- **Purpose:** turn a drive through 90 degrees at equal speed, at six places in a gear hobbing machine. Three are in the hob's main drive; the others, in the table's differential and its feed, are loaded less.
- **Mate:** a straight bevel gear of module 8 with 20 teeth and a 35 mm face. The axes cross at the common apex, which is the datum.
- **Shaft:** 50 mm, with a 14 mm wide key. In the main drive the seat measures 50.045 mm. A shoulder, spacer or circlip stands 130 mm behind the apex.
- **Front:** at three of the places a circlip, or a washer 85 mm across and 12 mm thick, bears on the gear 62 mm from the apex.
- **Room:** a radius of 92 mm about the axis. At one of the places the hub enters a bore of 110 mm, which begins 115 mm behind the apex.
- **Load:** 863 N m at about 500 rpm, in cuts that can last more than a day.
- **Lubrication:** oil or fluid grease.
- **Quantity:** 72 a year.

At the middle of the face the pitch radius is 67.6 mm, so 863 N m presses the teeth with 12.8 kN. The flank pressure is about 473 x √(2 x 12,800/(191 x 35)) = 925 MPa. Through-hardened steel would pit under that in long cuts, so I use 20MnCr5, case-hardened 1.2 mm deep to 60 HRC.

The gear is turned and its keyway broached. The teeth are milled on five axes, as 72 gears a year do not repay a bevel gear machine. The bore is ground last, to remove the distortion of hardening.

A 90 mm hub behind the teeth lengthens the bore to 68 mm. On the 50.045 mm seat the shrink fit presses with about 65 MPa, which holds about 1.5 kN m at a friction of 0.1. The key is then a reserve.

The front is recessed behind the tooth ends to a diameter of 97 mm, so the 85 mm washer lies inside the ring of teeth, clear of the mating gear.

The part in build123d (millimetres):

```python
"""Mitre gear."""

import functools
import math
from build123d import *

PRESSURE_ANGLE, BACKLASH, HOB_CORNER = 20, 0.04, 0.2  # in modules: the backlash off each tooth, and the radius at the tip of the cutter
MITRE_M, MITRE_Z, MITRE_FACE = 8, 20, 35
MITRE_NOSE = 62
MITRE_BACK = 100
MITRE_HUB = 130
ADD = Mode.ADD
CUT = Mode.SUBTRACT
WAYS = {"+x": (1, 0, 0), "-x": (-1, 0, 0), "+y": (0, 1, 0), "-y": (0, -1, 0), "+z": (0, 0, 1), "-z": (0, 0, -1)}
HERE = Location()


def up(z, turn=0):
    return Location((0, 0, z), (0, 0, turn))


def polar(r, degrees):
    return r * math.cos(math.radians(degrees)), r * math.sin(math.radians(degrees))


def each(value):
    return value if isinstance(value, list) else [value]


def across(axis, level):
    """The sketch plane across an axis: (y, z) across x, (x, z) across y, (x, y) across z."""
    return {"x": Plane.YZ.offset(level), "y": Plane.XZ.offset(-level), "z": Plane.XY.offset(level)}[axis]


def boss(places, d, span, mode=ADD):
    """Cylinders along each place's z."""
    add([Solid.make_cylinder(d / 2, abs(b - a), Plane(p * up(min(a, b)))) for p in each(places) for a, b in each(span)], mode=mode)


def outline(points):
    """A sketch through corners (u, v) or (u, v, radius); a negative radius is a chamfer of that size."""
    with BuildSketch(mode=Mode.PRIVATE) as sketch:
        Polygon(*[p[:2] for p in points], align=None)
        for u, v, r in (p for p in points if len(p) == 3 and p[2]):
            (fillet if r > 0 else chamfer)(sketch.vertices().sort_by_distance((u, v, 0))[0], abs(r))
    return sketch.sketch.face()


def prism(axis, shape, span, mode=ADD, places=HERE):
    """An outline or sketch extruded along an axis."""
    face = shape if isinstance(shape, Face) else outline(shape)
    add([p * Solid.extrude(across(axis, a) * face, Vector(WAYS["+" + axis]) * (b - a)) for a, b in each(span) for p in each(places)], mode=mode)


def turned(points, mode=ADD, places=HERE):
    """A half section (r, z) revolved about each place's z."""
    solid = Solid.revolve(Plane.XZ * outline(points), 360, Axis.Z)
    add([p * solid for p in each(places)], mode=mode)


KEYS = {24: (8, 7, 4, 3.3), 28: (8, 7, 4, 3.3), 50: (14, 9, 5.5, 3.8), 60: (18, 11, 7, 4.4), 80: (22, 14, 9, 5.4), 100: (25, 14, 9, 5.4), 130: (32, 18, 11, 7.4)}  # DIN 6885: width, height, depth in shaft, in hub


def keyed_bore(d, span, place=HERE):
    width, _, _, depth = KEYS[d]
    with BuildSketch(mode=Mode.PRIVATE) as hole:
        Circle(d / 2)
        Rectangle(d / 2 + depth, width, align=(Align.MIN, Align.CENTER))
    prism("z", hole.sketch.face(), span, CUT, place)


def tooth_flank(m, z):
    """The curves of a flank from root to tip, as (radius, half angle in degrees): the fillet, shaped as a hob would leave it, and the involute."""
    pitch, pressure = m * z / 2, math.radians(PRESSURE_ANGLE)
    base, tip = pitch * math.cos(pressure), pitch + m
    involute = lambda a: math.tan(a) - a
    half = lambda r: math.degrees((math.pi / 2 - BACKLASH) / z + involute(pressure) - involute(math.acos(base / r)))
    corner, sunk, blend = HOB_CORNER * m, (1.25 - HOB_CORNER) * m, []
    for tilt in ((math.pi / 2 - pressure) * (k / 4) ** 0.7 for k in range(5)):
        rolled = sunk * math.tan(tilt)
        u, v = rolled + corner * math.sin(tilt), pitch - sunk - corner * math.cos(tilt)
        blend.append((math.hypot(u, v), half(pitch) + math.degrees((sunk * math.tan(pressure) + corner / math.cos(pressure) + rolled) / pitch - math.atan(u / v))))
    start = blend[-1][0]
    flank = [(r, half(r)) for r in (start + (tip - start) * (k / 4) ** 1.5 for k in range(5))]
    return [blend[:-1] + flank[:1], flank]


@functools.cache
def mitre_head():
    """The toothed head of a straight mitre gear: apex at the origin, back toward +z, a tooth on +x."""
    m, z, s = MITRE_M, MITRE_Z, math.sqrt(0.5)
    cone, flank = m * z * s, tooth_flank(m, z / s)
    toe = 1 - MITRE_FACE / cone
    spot = lambda high, f=1: ((cone + high) * s * f, (cone - high) * s * f)

    def gap(f):
        point = lambda r, a: (spot(polar(r, a)[0] - cone, f)[0], polar(r, a)[1] * f, spot(polar(r, a)[0] - cone, f)[1])
        left, right = ([[point(r, side * (180 * s / z - a)) for r, a in curve] for curve in flank] for side in (-1, 1))
        over = point(cone + 2 * m, 0)
        return Wire([*map(Edge.make_spline, left + right), Edge.make_line(left[-1][-1], over), Edge.make_line(over, right[-1][-1]), Edge.make_line(left[0][0], right[0][0])])

    with BuildPart(mode=Mode.PRIVATE) as head:
        turned([(0, MITRE_NOSE), (sum(spot(0, toe)) - MITRE_NOSE, MITRE_NOSE), spot(m, toe), spot(m), spot(-2 * m), (spot(-2 * m)[0], MITRE_BACK), (0, MITRE_BACK)])
        cutter = Solid.make_loft([gap(toe - 0.05), gap(1.05)], ruled=True)
        add([up(0, 360 * (k + 0.5) / z) * cutter for k in range(z)], mode=CUT)
    return head.part


with BuildPart() as gear:
    add(mitre_head())
    boss(HERE, 90, (MITRE_BACK, MITRE_HUB))
    keyed_bore(50, (0, MITRE_HUB))

result = gear.part
```
